An intermediate gear in a robot's swing drive turns on a fixed axle, which is this part. It stands in a blind bore, 40 mm across and 31 deep, in the floor of an iron gear case. Measured up from the face round that bore, two 6208 ball bearings (40 bore, 18 wide) occupy 3 to 21 and 27 to 45, and the case's lid lies at 77. The gear's teeth are centred 24.5 up and load the axle sideways with up to 6.1 kN, in either direction. It runs in grease, and the bearings must not creep off. The yearly need is 600.

A 6.1 kN load 24.5 mm above the face bends the stud with 150 N m. On a 40 mm section of 6,280 mm³ that is 24 MPa, so the bearing bore sets the diameter and strength is no concern in 42CrMo4.

The stud is turned from bar. Its lower 30 mm is 0.08 larger than the bore and is pressed in, which needs no screw under the grease. A collar 50 mm across and 3 thick stops it on the face and carries the lower bearing's inner ring clear of the casting.

Above it the 40 mm journal runs through both bearings. A circlip groove, 37.5 mm across and 1.85 wide, starts at the upper bearing's face, 45 up. The stud ends at 53, well under the lid.

The model, in FreeCAD:

```python
"""Idler stud, drawn at its height in the robot: the face round its bore lies at z = 378."""

import math
import FreeCAD as App
import Part
from FreeCAD import Vector

PRESS = 0.08


def chamfered(points):
    """A turned profile (r, z); a third size chamfers that corner."""
    out = []
    for before, here, after in zip(points[-1:] + points[:-1], points, points[1:] + points[:1]):
        if len(here) == 2:
            out.append(here)
            continue
        for r, z, *_ in (before, after):
            share = here[2] / math.hypot(r - here[0], z - here[1])
            out.append((here[0] + (r - here[0]) * share, here[1] + (z - here[1]) * share))
    return out


def half_section(points):
    """The sketch that is revolved about Z."""
    corners = [Vector(r, 0, z) for r, z in chamfered(points)]
    return Part.Face(Part.makePolygon(corners + corners[:1]))


def tube(bore, outside, low, high):
    return [(bore / 2, low), (outside / 2, low), (outside / 2, high), (bore / 2, high)]


IDLER_SEAT = 378
STUD_DEEP = 30
IDLER_LOW = IDLER_SEAT + 3
IDLER_TOP = IDLER_SEAT + 45
CIRCLIP = (37.5, 1.75, 1.85)  # DIN 471, 40: groove, thickness, width of the groove
IDLER_STUD = [(0, IDLER_SEAT - STUD_DEEP), (20 + PRESS / 2, IDLER_SEAT - STUD_DEEP, 1), (20 + PRESS / 2, IDLER_SEAT), (25, IDLER_SEAT), (25, IDLER_LOW), (20, IDLER_LOW), (20, IDLER_TOP + 8, 1), (0, IDLER_TOP + 8)]
STUD_GROOVE = tube(CIRCLIP[0], 42, IDLER_TOP, IDLER_TOP + CIRCLIP[2])

stud = half_section(IDLER_STUD).revolve(Vector(0, 0, 0), Vector(0, 0, 1), 360)
groove = half_section(STUD_GROOVE).revolve(Vector(0, 0, 0), Vector(0, 0, 1), 360)
stud = stud.cut(groove)

result = stud
Part.show(result)
```
